- Closes the lower end of a vertical slide's housing, straight above the glue, and holds four neighbours.
- Datum: lower rear edge of the housing, middle of its width.
- Housing: 76 mm wide, 34.5 mm deep; M4 threads 8 mm deep at x = ±18, 5 mm forward.
- Front cover: back face 45 mm forward, M3 screws at x = ±17, 3 mm below the housing.
- Stop buffer: stands on top of the part, M4 x 6 stud, 36 mm forward in the middle.
- Belt tensioner, behind the housing: an M4 screw from below at x = 7, 4 mm behind the rear edge, pulls it down with 50 N.
- In a crash, 5.8 kg arrives at 0.2 m/s.
- 300 a year; visible.

Everything here is held by a flat outline, so I cut the cap from 6 mm 6061 plate by laser and drill it in a jig. Six millimetres gives the buffer's stud its full thread and leaves 1.5 mm on either side of the M3 threads in the front edge.

The main outline is 76 mm wide, like the housing, and 45 mm deep. It stands 10.5 mm out beyond the housing, which holds the cover clear of the moving slide.

The tensioner lies behind the housing, so a tongue 30 mm wide runs 8.5 mm back under it. The screw pulls with 50 N at 4 mm from the housing: 200 N mm on a section of 180 mm³, about 1 MPa. The belt can then be tightened from below with the housing in place.

The two M4 heads that hold the cap are countersunk, so only the tensioner's screw stands out below. Black anodising finishes it.

The part in CadQuery (millimetres):

```python
"""Z bottom cap. z = 0 is its underside, 6 mm below the housing's lower edge; forward is -y."""

import cadquery as cq

PITCH = {2: 0.4, 3: 0.5, 4: 0.7, 5: 0.8, 6: 1}
CLEARANCE = {2: 2.4, 3: 3.4, 4: 4.5, 5: 5.5, 6: 6.6, 8: 9}
SUNK_HEAD = {3: (6.72, 2), 4: (8.96, 2.5), 5: (11.2, 3)}  # diameter, key
TENSIONER = (38, 30, 8)
DRAW_Y = 7
Z_BODY = (76, 34.5, 240)
Z_BUFFER_Y = -36
Z_CAP_T, Z_CAP_D, Z_CAP_SCREW, Z_COVER_SCREW_X = 6, 45, (18, -5), 17
Z_TONGUE = (15, 8.5)  # of the bottom cap, under the tensioner


def tapped(body, points, m, depth):
    """A blind thread, drilled three pitches deeper."""
    body = body.pushPoints(points).hole(m, depth)
    return body.pushPoints(points).hole(m - PITCH[m], depth + 3 * PITCH[m])


def symmetric(half):
    return half + [(-x, y) for x, y in reversed(half)]


half, (tongue_x, tongue_y) = Z_BODY[0] / 2, Z_TONGUE
cap = (
    cq.Workplane("XY")
    .polyline(symmetric([(half, -Z_CAP_D), (half, 0), (tongue_x, 0), (tongue_x, tongue_y)]))
    .close()
    .extrude(Z_CAP_T)
    .edges("|Z")
    .fillet(1.5)
)

# seen from below, the workplane's y runs forward
screw_x, screw_y = Z_CAP_SCREW
cap = (
    cap.faces("<Z")
    .workplane(origin=(0, 0, 0))
    .pushPoints([(-screw_x, -screw_y), (screw_x, -screw_y)])
    .cskHole(CLEARANCE[4], SUNK_HEAD[4][0], 90)
)

cap = (
    cap.faces(">Z")
    .workplane(origin=(0, 0, 0))
    .pushPoints([(DRAW_Y, TENSIONER[2] / 2)])
    .hole(CLEARANCE[4])
    .pushPoints([(0, Z_BUFFER_Y)])
    .hole(4)
)

front = cap.faces("<Y").workplane(origin=(0, -Z_CAP_D, Z_CAP_T / 2))
cap = tapped(front, [(-Z_COVER_SCREW_X, 0), (Z_COVER_SCREW_X, 0)], 3, 7)

result = cap
```
